The power electronics of a cart should be built and tested on the bench, then dropped into the frame as one unit. Design the carrier, 150 a year. Its centre is the datum, x lengthwise.

It lands on four M4 standoffs, which rise 9 from the floor, at (±80, ±150). Walls stand at x -94.5 and 93, and at y ±165. It carries:
- two servo drives, 330 g each, M4 at x 48, y ±13 and ±139; they shed heat through their bases;
- two converters, 110 g each, M4 at x -81 and -9, y ±108;
- a circuit board on four M3 standoffs, at x -81 and -7, y ±60.

All screws are driven from above, and nobody can reach underneath once it is in. Jolts reach 3 g. The bay is dry.

Everything sits on one level and is screwed from above, so the carrier is a flat plate. I take 6061-T6, laser cut, because it spreads the drives' heat and weighs under 0.5 kg at 3 mm.

At 180 x 314 it fills the bay, with 4.5 and 3 to the walls in x and 8 in y, so it drops in without catching. Four holes of 4.5 meet the standoffs.

Since nobody reaches underneath, the threads have to be part of the plate. Eight holes of 5.4 take pressed-in M4 nuts for drives and converters, and four of 4.2 take the board's standoffs. The nuts stand 2 below the plate, well within the 9 mm gap. The load is light: about 0.9 kg of units at 3 g is some 26 N.

The model, in OpenSCAD:

```openscad
// Electronics plate.

$fn = 96;

FRAME = 3;
PANEL = [180, 314];
PANEL_R = 5;
PANEL_X = -140;
PANEL_HOLES = [160, 300];
DRIVE_X = -92;
DRIVE_Y = 76;
DRIVE_PITCH = 126;
CONVERTER_X = -185;
CONVERTER_Y = 108;
CONVERTER_PITCH = 72;
CONTROLLER_X = -184;
CONTROLLER_HOLES = [74, 120];
CLEAR_M4 = 4.5;  // ISO 273 medium
CLINCH_M4 = 5.4;  // hole
STANDOFF_D_M3 = 4.2;
BOTH = [-1, 1];

function grid(dx, dy, x = 0, y = 0) =
    [for (i = BOTH, j = BOTH) [x + i * dx / 2, y + j * dy / 2]];

DRIVE_SCREWS = [for (s = BOTH, k = BOTH) [DRIVE_X, s * DRIVE_Y + k * DRIVE_PITCH / 2]];
CONVERTER_SCREWS = grid(CONVERTER_PITCH, 2 * CONVERTER_Y, CONVERTER_X);

module holes(places, d) {
    for (p = places)
        translate(p) circle(d = d);
}

module electronics_plate() {
    linear_extrude(FRAME)
        difference() {
            offset(r = PANEL_R)
                square([PANEL[0] - 2 * PANEL_R, PANEL[1] - 2 * PANEL_R], center = true);
            holes(grid(PANEL_HOLES[0], PANEL_HOLES[1]), CLEAR_M4);
            translate([-PANEL_X, 0]) {
                holes(concat(DRIVE_SCREWS, CONVERTER_SCREWS), CLINCH_M4);
                holes(grid(CONTROLLER_HOLES[0], CONTROLLER_HOLES[1], CONTROLLER_X), STANDOFF_D_M3);
            }
        }
}

electronics_plate();
```
